Behind the column of a glazing robot, a stack of ballast weighing 101 kg sits round the steering head, and something has to carry it. From the steering axis, the tail's side plates stand at ±239 mm and its end plate 80 mm behind. The steering head is an 80 mm round tube on the axis that passes right through. The ballast reaches from 78 mm behind to 102 mm ahead and is 430 mm wide. Cables drop through the deck from 115 mm ahead onward and must hang free. Road dirt and water come from below. Yearly need: 40.

This is a shelf between two side plates, closed at the back and open at the front. I cut it from 6 mm S355, 478 mm wide and 190 long. It ends 110 mm ahead of the axis: the ballast is fully supported, and the cables' way stays open.

The 80.3 mm hole lets the steering tube slip through and be welded all round, so the plate also steadies the tube.

The weakest section runs through that hole. Taken as a simple beam, the shelf sees 1.0 kN × 478 mm / 8 = 60 N m over 658 mm³, or about 90 MPa. The welds at the sides, back and tube lower that further.

Laser cutting needs no tooling and gives edges that fit the weldment directly. The plate is powder-coated with the chassis.

The part in build123d (millimetres):

```python
"""Tail floor. X runs forward, and the steering axis stands at x = -1490, y = 0; z = 0 is the underside."""

from build123d import *

HOUSING_OD = 80
WALL_T = 5
TAIL_END = -1575
TAIL_Y = 239
TAIL_T = 6
TAIL_FLOOR_FRONT = -1380
STEERING_X = -1490


def holes(d, *centres):
    """Round holes in the sketch that is being drawn."""
    with Locations(*centres):
        Circle(d / 2, mode=Mode.SUBTRACT)


with BuildPart() as floor:
    with BuildSketch():
        with Locations(((TAIL_END + WALL_T + TAIL_FLOOR_FRONT) / 2, 0)):
            Rectangle(TAIL_FLOOR_FRONT - TAIL_END - WALL_T, 2 * TAIL_Y)
        holes(HOUSING_OD + 0.3, (STEERING_X, 0))
    extrude(amount=TAIL_T)

result = floor.part
```
